- Holds the connections where two cables and a vacuum hose leave a robot's base for its moving wrist.
- Datum: centre of a 95 mm opening in a horizontal plate; the part sits against the plate's underside.
- Plate: M4 threads on a 104 mm circle round the opening. The two to use are 90 mm apart, on a chord 26 mm from the centre.
- Two panel sockets: 14 mm thread, 15 mm long, fitted from below; ring nuts 18 mm across and 3 mm thick go on from above, inside the opening, and need a tube key.
- One G1/8 fitting with a 6 mm long thread screws in from below; the supply hose joins from above.
- Load: hand force when plugging, and the weight of short cable loops.
- Dry hall; 120 a year.

A straight bar across the chord reaches both screws and needs no bending or milling. It is 6061-T6 flat bar of 22 × 12 mm, sawn to 104 mm, then drilled and tapped in a jig.

The socket sets the thickness: its 15 mm thread has to pass the bar and fill a 3 mm nut, which leaves 12 mm. The G1/8 thread goes right through so that the supply can join from above. The lower fitting takes 6 mm of it and leaves 12 − 6 = 6 mm, so the supply's fitting needs a short thread: one of 5 mm stays 1 mm clear, while one of 8 mm would meet the lower fitting before it seals.

The three connections stand in a row 24 mm apart. Two 18 mm nuts then have 6 mm between them for the tube key. The outer nut's edge lies √(24² + 26²) + 9 = 44.4 mm from the centre, so it stays 3 mm inside the opening's 47.5 mm radius.

The socket holes are 14.5 mm, clear of the thread. Two 4.5 mm holes near the ends take the M4 screws from below, where a key reaches them easily.

CAD program (FreeCAD, mm):

```python
"""Harness bar. Origin: middle of the top face, which bears on the plate's underside; the opening's centre lies at y = +26."""

import math
import FreeCAD as App
import Part
from FreeCAD import Vector

CENTRE_PCD = 104
BAR_L, BAR_W, BAR_T, BAR_PITCH = 104, 22, 12, 24
BAR_SCREW_X = CENTRE_PCD / 2 * math.cos(math.radians(30))
SOCKET_HOLE = 14.5
G18_D = 9.73
CLEAR = {3: 3.4, 4: 4.5, 5: 5.5, 6: 6.6, 8: 9}


def bore(x, d, depth):
    return Part.makeCylinder(d / 2, depth, Vector(x, 0, -depth))


BAR_HOLES = ((-BAR_SCREW_X, CLEAR[4]), (-BAR_PITCH, G18_D), (0, SOCKET_HOLE), (BAR_PITCH, SOCKET_HOLE), (BAR_SCREW_X, CLEAR[4]))

bar = Part.makeBox(BAR_L, BAR_W, BAR_T, Vector(-BAR_L / 2, -BAR_W / 2, -BAR_T))
for x, d in BAR_HOLES:
    bar = bar.cut(bore(x, d, BAR_T))

result = bar
Part.show(result)
```
